In an oil-filled indexer, this hub turns a dial in steps of 60° and holds it still between them, without play. It sits on a shaft ground to 16.02 mm with a key 5 wide and 20 long, under a shoulder 12 mm above the cam's mid-plane, and carries six cam followers in that plane, 60° apart; each has a ground stud 8.02 mm across and 8 long, its collar bears 22 mm from the shaft's axis, and its roller works between 23 and 33 mm. The cam's body comes within 24 mm of the axis, a jam at mid-index puts up to 45 N·m on the hub, and two hubs are made a year.

Any play here shows several times larger at the dial's rim, so every joint is a press fit. The hub is milled from C45, 24 mm high, with six flats 44 across for the followers' collars. A plain hexagon of that size has corners at 25.4 mm and would hit the cam at 24, so the corners are trimmed to a diameter of 47.

The studs press into reamed seats. If one roller takes the whole jam, it carries 45 / 0.028 = 1,610 N, and the pressure at the seat's edge peaks near 210 N/mm², which C45 bears. Each seat's drill point stops about 3 mm short of the bore.

The keyway is broached midway between two seats, where the wall is thickest. The bore takes the shaft with 0.02 of interference, so the key has no play when the torque reverses. Outside and bore are cut in one set-up, and the seats are reamed on a dividing plate.

CAD program (CadQuery, mm):

```python
"""Turret. Pressed on its shaft, so that the key has no play; the followers' ground studs are pressed into reamed seats."""

import math
import cadquery as cq

KEY_DEPTH = {5: (3, 2.3), 6: (3.5, 2.8), 8: (4, 3.3)}  # DIN 6885: in the shaft, in the hub
ROLLER_STUD, ROLLER_STUD_L = 8, 8
TURRET_D = 47
TURRET_FLATS = 44
TURRET_H = 24
TURRET_BORE = 16


def polar(radius, angle):
    return radius * math.cos(math.radians(angle)), radius * math.sin(math.radians(angle))


def keyway(bore, width, height):
    return cq.Workplane("XY").box(width, bore / 2 + KEY_DEPTH[width][1], height, centered=(True, False, True))


def stud_seat():
    """The reamed seat and its pilot hole with the drill's point, along x from the flat."""
    flat = TURRET_FLATS / 2
    seat_r = ROLLER_STUD / 2
    pilot_r = (ROLLER_STUD - 0.2) / 2
    seat_end = flat - (ROLLER_STUD_L + 0.5)
    pilot_end = flat - (ROLLER_STUD_L + 1.5)
    tip = pilot_end - pilot_r * math.tan(math.radians(20))
    return (
        cq.Workplane("XY")
        .polyline([
            (flat, 0),
            (flat, seat_r),
            (seat_end, seat_r),
            (seat_end, pilot_r),
            (pilot_end, pilot_r),
            (tip, 0),
        ])
        .close()
        .revolve(360, (0, 0, 0), (1, 0, 0))
    )


corner_r = TURRET_FLATS / 2 / math.cos(math.radians(30))
hexagon = (
    cq.Workplane("XY")
    .polyline([polar(corner_r, angle) for angle in range(30, 390, 60)])
    .close()
    .extrude(TURRET_H / 2, both=True)
)

turret = (
    cq.Workplane("XY")
    .circle(TURRET_D / 2)
    .circle(TURRET_BORE / 2)
    .extrude(TURRET_H / 2, both=True)
    .intersect(hexagon)
    .cut(keyway(TURRET_BORE, 5, 2 * TURRET_H))
)

seat = stud_seat()
for angle in range(0, 360, 60):
    turret = turret.cut(seat.rotate((0, 0, 0), (0, 0, 1), angle))

result = turret
```
